- Fixed half of the joint by which a drone's arm folds sideways through 90°. It must also stop the arm at both ends.
- Datum: midway between the joint's two upright axes, x outward along the arm, z up.
- Body plates at z = ±28 end at x = -8. Each has 4.5 mm holes at x = -16.5 and -41, y = ±30.5.
- Arm lug: 35.8 mm high, x = ±8, y = ±34. It turns on an 8 mm pin at (0, 26), between bush flanges 1 mm thick.
- An M12 cone screw at (0, -26) presses the lug down from above; its M4 keeper passes out below.
- A spring plunger, M10 × 1, stands upright at (10.2, 15.3).
- Five leads of 3.4 mm pass through the middle.
- Load: 116 N of lift at 437 mm, or 51 N m.
- Outdoors. 240 a year.

The 51 N m sets the form: one block of the full 56 mm height, screwed to both plates. At the plate screws, 29 mm farther in, it has grown to 54 N m. The plates take that as a couple of 54/0.056 = 964 N, or about 240 N on each of four M4 screws.

I mill it from 7075, since the threads and thin jaws are worked hard. A 4 mm wall at x = -8 stops the lug's back when the arm is open and its end when folded. The jaws are 9 mm thick and 38 mm apart, which leaves 0.1 mm beside each bush flange. Under the cone screw the lower jaw stands higher, 0.25 mm below the lug, so the screw can press the lug onto it. The upper jaw widens to hold the plunger.

A 30 × 26 mm window passes the leads. Its 6.5 mm corners suit a 12 mm cutter, and rounded pockets between the plate screws save mass.

The model, in build123d:

```python
"""Root block. Fork of the arm hinge. The arm leaves along +x; the wall behind the jaws is the stop at both ends of the fold."""

import math
from build123d import *

PITCH = {2.5: 0.45, 3: 0.5, 4: 0.7, 12: 1.75}  # ISO metric coarse
CLEAR = {2.5: 2.9, 3: 3.4, 4: 4.5}  # clearance holes
LEAD = 0.5  # lead-in of bores and spigots
CORNER = 6.5  # inside corners that a 12 mm cutter leaves
BODY_H = 56  # between the plates
DIHEDRAL = 2  # the arms rise outward
HINGE_Y = 26
LUG_R, LUG_H = 8, 35.8
JAW_GAP, EAR_R = 38, 9
WALL_T, RAIL_W = 4, 9
BLOCK_W = 2 * (HINGE_Y + EAR_R)
RAIL_Y = (BLOCK_W - RAIL_W) / 2
RAIL_HOLES = [(x, y) for x in (-16.5, -41) for y in (RAIL_Y, -RAIL_Y)]
RAIL_TAP = 9
WINDOW_W = 30
WINDOW_H = 26
PIVOT_D = 8
LOCK_THREAD = 12
KEEPER = (4, 55)
LOCK_GAP = 0.25  # the lock presses the lug down through this gap, which takes up the bushes' play
LATCH_THREAD = 10
LATCH_L = 8.5
LATCH_PIN, LATCH_TRAVEL, LATCH_PLAY = 5, 5, 0.2
LATCH_TIP = BODY_H / 2 - LATCH_L - LATCH_TRAVEL
LATCH_AT = (round(LUG_R - LATCH_TIP * math.tan(math.radians(DIHEDRAL)) + LATCH_PIN / 2 + LATCH_PLAY, 1),  # its pin drops in front of the open lug,
            HINGE_Y - LUG_R - LATCH_PIN / 2 - LATCH_PLAY)  # and behind the folded one
TOP = (Align.CENTER, Align.CENTER, Align.MAX)


def sink(d, depth, lead=0.0):
    """A hole down from the current locations, with a lead-in."""
    Cylinder(d / 2, depth, align=TOP, mode=Mode.SUBTRACT)
    if lead:
        Cone(d / 2, d / 2 + lead, lead, align=TOP, mode=Mode.SUBTRACT)


def tapped(d, depth):
    """A blind tapped hole, whose core drill goes three pitches deeper."""
    sink(d, depth)
    sink(d - PITCH[d], depth + 3 * PITCH[d])


def ring_of(pcd, count=4, start=45):
    return [(pcd / 2 * math.cos(a), pcd / 2 * math.sin(a)) for a in (math.radians(start + k * 360 / count) for k in range(count))]


def level(points, z):
    return [(x, y, z) for x, y in points]


def inside_corners(sketch):
    face = sketch.face()
    around = ring_of(0.4, 24, 7)
    return [v for v in sketch.vertices() if sum(face.is_inside((v.X + x, v.Y + y)) for x, y in around) > 13]


back, tail = -LUG_R - WALL_T, RAIL_HOLES[-1][0]
with BuildPart() as block:
    with BuildSketch() as plan:
        with Locations((back + WALL_T / 2, 0)):
            Rectangle(WALL_T, BLOCK_W)
        for side in (1, -1):
            with Locations((0, side * HINGE_Y)):
                Circle(EAR_R)
                Rectangle(-back, 2 * EAR_R, align=(Align.MAX, Align.CENTER))
            with Locations((tail, side * RAIL_Y)):
                Circle(RAIL_W / 2)
                Rectangle(back - tail, RAIL_W, align=(Align.MIN, Align.CENTER))
        fillet(inside_corners(plan), CORNER)
        with GridLocations(0, 2 * (RAIL_Y - CORNER - 0.5), 1, 2), Locations((tail + 11.5, 0)):
            Circle(CORNER + 2, mode=Mode.SUBTRACT)  # waist between the screws
    extrude(amount=BODY_H / 2, both=True)
    with BuildSketch(Plane.XY.offset(JAW_GAP / 2)) as ear:  # the upper jaw carries the latch
        SlotCenterPoint((LATCH_AT[0] / 2, (HINGE_Y + LATCH_AT[1]) / 2), LATCH_AT, 2 * EAR_R)
        with Locations((back, LATCH_AT[1] - EAR_R)):
            Rectangle(LATCH_AT[0] - back, EAR_R, align=(Align.MIN, Align.MIN))
            Rectangle(-back, HINGE_Y - LATCH_AT[1] + EAR_R, align=(Align.MIN, Align.MIN))
            Rectangle(WALL_T, 2 * CORNER, align=(Align.MIN, Align.MAX))
        fillet([v for v in inside_corners(ear) if v.Y < LATCH_AT[1]], CORNER)
    extrude(amount=(BODY_H - JAW_GAP) / 2)
    with Locations((-LUG_R, 0, JAW_GAP / 2)):  # the lower jaw stands higher under the lock, where no bush lies
        Box(BLOCK_W, BLOCK_W, JAW_GAP, align=(Align.MIN, Align.MIN, Align.MAX), mode=Mode.SUBTRACT)
        Box(BLOCK_W, BLOCK_W, (JAW_GAP + LUG_H) / 2 + LOCK_GAP, align=(Align.MIN, Align.MAX, Align.MAX), mode=Mode.SUBTRACT)
    with BuildSketch(Plane.YZ):
        RectangleRounded(WINDOW_W, WINDOW_H, CORNER)
    extrude(amount=back - 2, mode=Mode.SUBTRACT)
    with Locations((0, HINGE_Y, BODY_H / 2)):
        sink(PIVOT_D, BODY_H, LEAD)
    with Locations((0, -HINGE_Y, BODY_H / 2)):
        sink(LOCK_THREAD, BODY_H / 2)
        sink(CLEAR[KEEPER[0]], BODY_H)
    with Locations((*LATCH_AT, BODY_H / 2)):
        sink(LATCH_THREAD, BODY_H / 2)
    with Locations(Pos(), Rot(180, 0, 0)), Locations(*level(RAIL_HOLES, BODY_H / 2)):
        tapped(4, RAIL_TAP)

result = block.part
```
